This plate is the roof of a hydraulic grapple's welded body; the whole grab hangs from it. Datum: the vertical centre line.
- Above it lies a 250 mm square flange, held by four M14 bolts on a 210 mm square. About 6 kN hangs there, with jerks and side pulls.
- Below it stand eight upright plates, 8 mm thick, in four pairs at 90 degrees. In each pair the plates' middles are 74 mm to either side of the pair's axis. They reach 240 mm out and need locating for welding. Each has a tab 26 mm long and 6 mm high, its middle 106 mm out.
- An oil distributor, 120 mm across its fittings both ways, is lowered through from above with eight hoses attached.
- It must shield the hoses and cylinder ends below from falling scrap.
- 100 a year, outdoors.

The plate has to locate, carry and cover, and still let the distributor through. One laser-cut disc of 8 mm S355 does all four without a die.

- **Slots:** eight, 26.4 × 8.4 mm, take the tabs with 0.4 mm of play, so the plate itself is the welding fixture. The tabs end 2 mm below the upper face, which leaves room for weld under the flange.
- **Opening:** a cross of two 236 × 122 mm rectangles. It passes the 120 mm distributor, and its arms give the hoses room to follow. The flange still covers it, with 7 mm to spare at the end of each arm. A round hole of 236 mm would cut into the slots; the cross leaves almost 9 mm beside them. The outer corners of its arms have a 20 mm radius.
- **Bolt holes:** 15.5 mm for M14, in the solid corners between the arms.
- **Diameter:** 500 mm, which covers each fork out to 250 mm on its axis. At the uprights, the plate's edge is about level with their ends.

The model, in build123d:

```python
"""Top plate."""

from build123d import *

TINES = 4
SLIP = 0.4  # play of the tabs in their slots
TOP_D = 500
TOP_T = 8
TOP_OPENING, TOP_OPENING_R = (236, 122), 20  # a cross under the flange
CHEEK_T, CHEEK_IN = 8, 70
CHEEK_OUT = CHEEK_IN + CHEEK_T
TAB_AT = 106
TAB_LENGTH = 26
BOLT_SQUARE = 210
BOLT_HOLE = 15.5

with BuildPart() as plate:
    with BuildSketch():
        Circle(TOP_D / 2)
        with PolarLocations(0, 2, angular_range=180):
            RectangleRounded(*TOP_OPENING, TOP_OPENING_R, mode=Mode.SUBTRACT)
        with GridLocations(BOLT_SQUARE, BOLT_SQUARE, 2, 2):
            Circle(BOLT_HOLE / 2, mode=Mode.SUBTRACT)
        with PolarLocations(TAB_AT, TINES), GridLocations(0, CHEEK_IN + CHEEK_OUT, 1, 2):
            Rectangle(TAB_LENGTH + SLIP, CHEEK_T + SLIP, mode=Mode.SUBTRACT)
    extrude(amount=TOP_T)

result = plate.part
```
